When a gantry's truck reaches the end of its track, an arm hanging from it must meet a rubber buffer beside the rail and bear the drive's stall thrust of 3,230 N. Heights are from the rail's underside and widths from the rail's centre: the buffer is 30 mm across, centred 71 mm out and 37 mm up, and the truck offers an upright 8 mm bulkhead, its lower edge 120 mm up, with M8 threads 71 mm out at 140 and 180 mm. The face that strikes lies in the plane of the bulkhead's inner side, so the buffer pushes the arm away from the bulkhead; the rail's foot and anchors reach 50 mm out, the truck's wall begins at 92 mm, the shop floor is at zero, and 800 are needed a year.

A straight bar does this job, since the striking face and the bulkhead lie in one plane. I saw it 176 mm long from 35 × 25 mm bright flat in S235 and drill two 9 mm holes.

Bending sets the 25 mm thickness. At the lower hole, 103 mm above the buffer's axis, the stress is 6 × 3,230 × 103 / (26 × 25²) = 123 MPa. A 15 mm bar would see 341 MPa there and bend for good, as S235 yields at 235 MPa.

The buffer pulls the bar off the bulkhead, so its top end works as a heel. It runs up to 196 mm, 16 mm above the upper bolt and 56 mm above the lower one. The lower bolt then pulls 3,230 × 159 × 56 / (56² + 16²) = 8,500 N, within an M8's means.

The 35 mm width covers the buffer with 2.5 mm to spare on each side, and clears the anchors and the truck's wall by 3.5 mm. The lower end stops 20 mm above the floor, just below the buffer's rim.

The part in CadQuery (millimetres):

```python
"""Striker.

X = 0 is the bar's own middle, 71 mm out from the rail's centre; Z = 0 is the rail's underside.
The face that strikes, in the plane of the bulkhead's inner side, lies at Y = 185.
"""

import cadquery as cq

CLEAR = {3: 3.4, 4: 4.5, 5: 5.5, 6: 6.6, 8: 9, 10: 11, 12: 13.5}
WINDOW = 185
STRIKER_T = 25
STRIKER_WIDTH = 35
STRIKER_Z = (20, 196)
STRIKER_HOLES_Z = (140, 180)

result = (
    cq.Workplane("XZ", origin=(0, WINDOW, 0))
    .moveTo(0, sum(STRIKER_Z) / 2)
    .rect(STRIKER_WIDTH, STRIKER_Z[1] - STRIKER_Z[0])
    .pushPoints([(0, z) for z in STRIKER_HOLES_Z])
    .circle(CLEAR[8] / 2)
    .extrude(STRIKER_T)
)
```
